This is the fixed half of a drone arm's folding joint. The datum is the arm's axis at the butt face, x outward, y left, z up. An eight-sided tube, 32 mm over flats, ends at x = -22 and has cross bolts M4 along y at x = -53 and -28. Its epoxy goes in from above at x = -41, through a hole that a 6 mm rubber plug then shuts. The folding half has a 16 mm high lug on an M5 pin at y = -28, with 1 mm washers, and a round core of 34 mm from x = 0 to 28. A hand-turned sleeve closes over both halves; its bore tapers from 41 mm at x = 11.5 to 38.6 mm at x = 28. A storage clip swings on an M4 pin at y = 31.5 round a lug 12 mm high. A 9 mm cable bundle passes through. Peak thrust is 118 N upward, 378 mm out. It lives in wet chemical mist; 6,000 are needed a year.

One piece must be socket, fork, tongue and clip lug. At 6,000 a year I mould it in PA6-GF30 instead of milling it.

The tube is bonded into a 38 mm long socket with 0.35 mm of play at its bottom and 0.68 mm at its mouth, and bolted. With 118 N x 419 mm = 49.4 N m at its middle, the tube presses on the walls with 6 x 49,400 / (32 x 38²) = 6.4 MPa. Without help from the bond, this pulls the 2.7 mm side walls at the mouth with 6.4 x 32 / (2 x 2.7) = 38 MPa, about a third of what damp PA6-GF30 bears.

The fork's gap is 18.3 mm at its bottom: lug, two washers and 0.3 mm. Opposite the pin, a half-round tongue 28 mm long lies over the core, with the sleeve's taper outside. If it carries half of the 44.6 N m at the butt face, it bends with 13 MPa. The rest goes through fork and butt face. Damp nylon varies, so a first sample gets the full 118 N.

Pockets from above and below leave a tube round the 25 mm cable way, a 4 mm middle web and 2.5 mm ribs. The tube is 4 mm thick, but only 2.9 mm where the way widens toward the socket, and 2.6 mm there beside the fork's gap. This avoids thick nylon that would sink. Without draft, the nylon would grip the cores of the socket and the fork's gap. Both open toward their mouths by 0.25° a side: 0.17 mm over the socket's 38 mm, which the epoxy fills while a jig holds the tube straight, and 0.09 mm over the fork's 21 mm. The cable way's mouth is rounded to 3 mm, because the bundle slides there at each fold.

CAD program (build123d, mm):

```python
"""Hinge root. Socket for the inner tube, ribbed fork for the pin, tongue for the sleeve and lug for the clip."""

import math
from build123d import *

def sin(angle):
    return math.sin(math.radians(angle))


def cos(angle):
    return math.cos(math.radians(angle))


def tan(angle):
    return math.tan(math.radians(angle))


def circle_of(radius, count, first=0):
    """Points evenly spaced on a circle."""
    return [(radius * cos(first + 360 * k / count), radius * sin(first + 360 * k / count)) for k in range(count)]


def four(x, y):
    """The corners of a centred rectangle."""
    return [(x, y), (-x, y), (-x, -y), (x, -y)]


WASHER = {4: (4.3, 9, 0.8), 5: (5.3, 10, 1)}
SNUG = 4.2  # holes for M4 bolts that locate
LEAD_IN = 0.5
DRAFT = 1
DEEP_DRAFT = 0.25  # of the two deep cores, in the socket and the fork's gap
INNER_FLATS = 32
INNER_CORNER = 5
INNER_WALL = 1.5
BOND_PLAY = 0.35
PIN_Y = -28
PIN_HOLE = 5.2
HINGE_D, CORE_D, WAY_D = 41, 34, 25  # barrel, the leaf's core, the cable way
WAY_EDGE = 3
ROOT_L, ROOT_BLOCK, ROOT_FLATS, ROOT_CORNER, ROOT_SEAT = 60, 18, 38, 10, 22
ROOT_BOLTS = (-53, -28)
ROOT_PLUG_X = -41
ROOT_PLUG_HOLE = 6
TONGUE_L = 28
TAPER_FROM = 11.5
TAPER_R = 19.3
TONGUE_PLAY = 0.1
TONGUE_OUT = [(TAPER_R, TONGUE_L), (HINGE_D / 2, TAPER_FROM)]
LUG_R = 6.5
LUG_H = 16
HEEL_R = 2
FORK_GAP, FORK_END, FORK_CORNER, FORK_FLOOR = LUG_H + 2 * WASHER[5][2] + 0.3, -16, 2, -8
FORK_GROOVES, FORK_GROOVE = (-15, -12.5, -10), (1, 1.5)  # between the ribs on the fork's side: width, depth
HINGE_WALL, HINGE_RIB, WAY_FUNNEL = 4, 2.5, 14  # pockets from above and below leave a tube round the cable way, in a grid of ribs
HINGE_GRID, BUTT_T = (7.5, 10.5), 3.5
LUG_POCKET = ((0, 24), (9, 5))  # middle and size
LUG_BLEND = 5.2
CLIP_LUG_FROM = 8  # where the clip's lug grows out of the barrel
CLIP_Y = 31.5
CLIP_LUG_R = 7
CLIP_LUG_H = 12
X, Y, Z = Vector(1, 0, 0), Vector(0, 1, 0), Vector(0, 0, 1)


def outline(points):
    """A face through (x, y) corners; a third number rounds that corner."""
    spots, runs = [Vector(*p[:2]) for p in points], []
    for k, p in enumerate(points):
        here, radius = spots[k], p[2] if len(p) > 2 else 0
        back, on = (spots[k - 1] - here).normalized(), (spots[(k + 1) % len(spots)] - here).normalized()
        half = back.get_angle(on) / 2
        leg = radius / tan(half)
        runs.append((here + back * leg, here + (back + on).normalized() * (radius / sin(half) - radius), here + on * leg) if radius else (here,))
    edges = []
    for run, following in zip(runs, runs[1:] + runs[:1]):
        if len(run) == 3:
            edges.append(Edge.make_three_point_arc(*run))
        if (following[0] - run[-1]).length > 1e-6:
            edges.append(Edge.make_line(run[-1], following[0]))
    face = Face(Wire(edges))
    return face if face.normal_at().Z > 0 else -face


def regular(sides, flats, corner=0):
    """A regular polygon with a flat toward +x and round corners."""
    return outline([(*p, corner) for p in circle_of(flats / 2 / cos(180 / sides), sides, 180 / sides)])


def half_section(outside, inside=None, axis="Z"):
    """The half section of a turned piece from its (radius, station) profiles."""
    points = outside + (inside[::-1] if inside else [(0, outside[-1][1]), (0, outside[0][1])])
    return Face(Wire.make_polygon([(r, 0, s) if axis == "Z" else (s, r, 0) for r, s in points]))


def kinks(builder, inner=None):
    """The sharp corners of a sketch in the making; inner picks the hollow (True) or the standing (False) ones."""
    sketch, found = builder.sketch_local, []
    for face in sketch.faces():
        edges = face.outer_wire().order_edges()
        for before, after in zip(edges, edges[1:] + edges[:1]):
            a, b, spot = before.tangent_at(1), after.tangent_at(0), after.position_at(0)
            if a.get_angle(b) > 1 and inner in (None, not face.is_inside(spot + (b - a).normalized() * 0.05)):
                found.append(sketch.vertices().sort_by_distance(spot)[0])
    return found


def both_sides(half):
    """The corners of a right half, and their mirror images."""
    return half + [(-x, *rest) for x, *rest in half[::-1]]


def cells(sketch, corner):
    """The pockets between ribs, their corners rounded; crumbs too small for a core stay solid."""
    wide = [face.outer_wire() for face in sketch.faces() if face.area > corner * face.outer_wire().length]
    rounded = [Face(wire.offset_2d(-corner).offset_2d(corner)) for wire in wide]
    return [face if face.normal_at().Z > 0 else -face for face in rounded]


def drafted(face, amount, taper=DRAFT, both=False, mode=Mode.ADD):
    """Extrudes a flat face along its normal, or both ways from it, with walls that lean inward."""
    parting = Plane(face)
    prism = Solid.extrude(face, parting.z_dir * amount)
    half = prism.draft([wall for wall in prism.faces() if abs(wall.normal_at().dot(parting.z_dir)) < 0.5], parting, taper)
    body = half + half.mirror(parting) if both else half
    return body if mode == Mode.PRIVATE else add(body, mode=mode)


def frustum(d, start, way, length, taper=DRAFT, mode=Mode.ADD):
    """A boss or a cored hole that narrows from its start."""
    add(Solid.make_cone(d / 2, d / 2 - length * tan(taper), length, Plane(start, z_dir=way)), mode=mode)


def rod(d, start, way, length, mode=Mode.ADD):
    add(Solid.make_cylinder(d / 2, length, Plane(start, z_dir=way)), mode=mode)


def hole(d, start, way, depth):
    rod(d, start, way, depth, Mode.SUBTRACT)


def round_mouth(d, radius):
    """Rounds the mouth of a bore along x, in the face x = 0; the metal lies on the side of the radius's sign."""
    size = abs(radius)
    edge = outline([(0, d / 2 + size + 1), (0, d / 2, size), (radius * 1.1, d / 2), (radius * 1.1, d / 2 - 1), (-radius / 10, d / 2 - 1), (-radius / 10, d / 2 + size + 1)])
    revolve(edge, Axis.X, mode=Mode.SUBTRACT)


def slab(x0, x1, y0, y1, z0, z1, mode=Mode.ADD):
    add(Solid.make_box(x1 - x0, y1 - y0, z1 - z0, Plane((x0, y0, z0))), mode=mode)


def hinge_cores(faces, top):
    """The pockets from below and from above, down to a web in the middle."""
    cores = [drafted(Pos(0, 0, -top) * face, top - HINGE_WALL / 2, mode=Mode.PRIVATE) for face in faces]
    return cores + [core.mirror(Plane.XY) for core in cores]


def pocket_plan(middle, size):
    return Pos(*middle) * outline([(*p, 1) for p in four(size[0] / 2, size[1] / 2)])


def fork_gap(end):
    """The room between the fork's cheeks up to that x, where it is widest; behind its floor it goes on as a pocket."""
    start, side, wall = BUTT_T - ROOT_BLOCK, PIN_Y - 2 * LUG_R, PIN_Y - LUG_R + HINGE_WALL
    corners = [(side, -FORK_GAP / 2), (FORK_END, -FORK_GAP / 2, FORK_CORNER), (FORK_END, FORK_GAP / 2, FORK_CORNER), (side, FORK_GAP / 2)]
    room = drafted(Plane.YZ.offset(start) * outline(corners), end - start, -DEEP_DRAFT, mode=Mode.PRIVATE)
    floor = outline([(2 * side, -HINGE_D), (wall, -HINGE_D), (wall, HINGE_D), (2 * side, HINGE_D)])
    return room - drafted(Plane.YZ.offset(start) * floor, FORK_FLOOR - start, DEEP_DRAFT, mode=Mode.PRIVATE)


half, outer, inner, groove = HINGE_D / 2, PIN_Y - LUG_R, PIN_Y + LUG_R, FORK_GROOVE[0] / 2
with BuildSketch() as grid:
    add(outline([(HINGE_RIB - ROOT_BLOCK, outer + HINGE_WALL), (-BUTT_T, outer + HINGE_WALL), (-BUTT_T, half + HINGE_RIB), (HINGE_RIB - ROOT_BLOCK, half + HINGE_RIB)]))
    with Locations((HINGE_RIB / 2 - ROOT_BLOCK + HINGE_GRID[0], 0)):
        Rectangle(HINGE_RIB, 2 * HINGE_D, mode=Mode.SUBTRACT)
    with GridLocations(0, HINGE_GRID[1], 1, 3):
        Rectangle(HINGE_D, HINGE_RIB, mode=Mode.SUBTRACT)
    with Locations((0, -2 * HINGE_GRID[1])):
        Rectangle(HINGE_D, HINGE_RIB, mode=Mode.SUBTRACT)
    with Locations((0, PIN_Y)):
        Rectangle(2 * LUG_R - 2, 2 * LUG_R, mode=Mode.SUBTRACT)
with BuildPart() as cores:
    add(hinge_cores(cells(grid.sketch, 0.8), half))
    rod(WAY_D + 2 * HINGE_WALL, (0, 0, 0), -X, ROOT_BLOCK, Mode.SUBTRACT)
    slab(-ROOT_BLOCK, 0, outer, FORK_END + HINGE_RIB, -FORK_GAP / 2 - HINGE_RIB, FORK_GAP / 2 + HINGE_RIB, Mode.SUBTRACT)
with BuildPart() as lug:
    with BuildSketch(Plane.YZ) as section:
        Circle(half)
        Rectangle(CLIP_Y + CLIP_LUG_R, CLIP_LUG_H, align=(Align.MIN, Align.CENTER))
        fillet(kinks(section, inner=True), LUG_BLEND)
    extrude(amount=CLIP_LUG_R, both=True)
    end = CLIP_Y + CLIP_LUG_R
    drafted(outline(both_sides([(CLIP_LUG_R, CLIP_LUG_FROM), (CLIP_LUG_R, end, CLIP_LUG_R)])), half, both=True, mode=Mode.INTERSECT)
    add(hinge_cores([pocket_plan(*LUG_POCKET)], CLIP_LUG_H), mode=Mode.SUBTRACT)
with BuildPart() as root:
    revolve(half_section([*TONGUE_OUT, (half, -ROOT_BLOCK), (ROOT_FLATS / 2 - 1, -ROOT_BLOCK - 1.5)], axis="X"), Axis.X)
    add(lug.part)
    hole(CORE_D + 2 * TONGUE_PLAY, (0, 0, 0), X, TONGUE_L)
    slab(0, TONGUE_L, -half, 0, -half, half, Mode.SUBTRACT)
    drafted(outline([(-ROOT_BLOCK, 0), (-ROOT_BLOCK, outer, HEEL_R), (LUG_R, outer, LUG_R), (LUG_R, inner, LUG_R - 1), (0, inner), (0, 0)]), half, both=True)
    add(fork_gap(LUG_R), mode=Mode.SUBTRACT)
    for x in FORK_GROOVES:
        drafted(Pos(x, outer) * outline(four(groove, FORK_GROOVE[1])), half, -DRAFT / 2, True, Mode.SUBTRACT)
    add(cores.part, mode=Mode.SUBTRACT)
    with BuildSketch(Plane.YZ.offset(-ROOT_L)):
        add(regular(8, ROOT_FLATS, ROOT_CORNER))
    extrude(amount=ROOT_L - ROOT_BLOCK + 1)
    depth = ROOT_L - ROOT_SEAT
    mouth = regular(8, INNER_FLATS + BOND_PLAY + 2 * depth * tan(DEEP_DRAFT), INNER_CORNER)
    drafted(Plane.YZ.offset(-ROOT_L) * mouth, depth, DEEP_DRAFT, mode=Mode.SUBTRACT)
    chamfer(root.faces().sort_by(Axis.X)[0].inner_wires()[0].edges(), LEAD_IN)
    revolve(half_section([(INNER_FLATS / 2 - INNER_WALL, -ROOT_SEAT), (WAY_D / 2, WAY_FUNNEL - ROOT_SEAT), (WAY_D / 2, 0)], axis="X"), Axis.X, mode=Mode.SUBTRACT)
    round_mouth(WAY_D, -WAY_EDGE)
    hole(ROOT_PLUG_HOLE, (ROOT_PLUG_X, 0, 0), Z, half)
    for side in (-1, 1):
        frustum(PIN_HOLE, (0, PIN_Y, side * FORK_GAP / 2), side * Z, half, -DRAFT, Mode.SUBTRACT)
    hole(SNUG, (0, CLIP_Y, -half), Z, HINGE_D)
    for x in ROOT_BOLTS:
        hole(SNUG, (x, -half, 0), Y, HINGE_D)

result = root.part
```
